Each drive unit of a small vehicle slides up and down on 16 mm rods. Two ball bushings sit in a pocket in an aluminium boss round each rod, and a coil spring stands above them. This part lies between spring and boss.

All sizes are from the rod's axis:

- Boss: top 36 by 46 mm, with a pocket 28 mm in diameter, chamfered 0.5 mm at its mouth. The top is flat, but one of its 46 mm edges is rounded by 3 mm, so the flat ends 15 mm from the axis there.
- Bushings: 28 mm outside; they must not climb out as the unit moves.
- Spring: 23 mm outside, 2.5 mm wire, pressing with up to 172 N. It must rest on its full wire.
- The rod must never be touched.
- The spring has 60 mm at mid-travel, so height here is scarce.
- Yearly need: 480, for dry indoor use.

One flat plate can shut the pocket and seat the spring. It is laser-cut from 2 mm S235, tumbled and zinc-plated, and takes little of the spring's height.

The hole is 17 mm. That clears the 16 mm rod by 0.5 mm all round, yet is smaller than the spring's 18 mm inside diameter, so the whole wire rests on metal. It also covers the bushing's end from 17 mm out to its full 28.

At 34 by 44 mm the plate stays inside the boss's outline. It laps at least 2.5 mm over the pocket's edge, which carries the spring's force into the boss. At the boss's rounded edge, though, the plate's last 2 mm hang free, and the flat under it narrows to 0.5 mm. That is enough: even if the rim were only 0.5 mm wide all round, some 46 mm², 172 N would press on it with less than 4 N/mm². Two M3 button screws stand 18.5 mm either side of the rod, along the boss's longer side. There they miss the pocket, and their 5.7 mm heads stay 4 mm clear of the spring.

The model, in CadQuery:

```python
"""Bushing keeper. Shuts the ball bushings in and seats the spring."""

import cadquery as cq

GUIDE_D = 16
KEEPER = (34, 44, 2)
KEEPER_SCREW = 18.5
CLEAR = {3: 3.4, 4: 4.5, 5: 5.5, 6: 6.6, 8: 9}


result = (
    cq.Workplane("XY")
    .box(*KEEPER, centered=(True, True, False))
    .edges("|Z")
    .fillet(4)
    .faces(">Z")
    .workplane(origin=(0, 0, KEEPER[2]))
    .hole(GUIDE_D + 1)
    .pushPoints([(0, s * KEEPER_SCREW) for s in (-1, 1)])
    .hole(CLEAR[3])
)
```
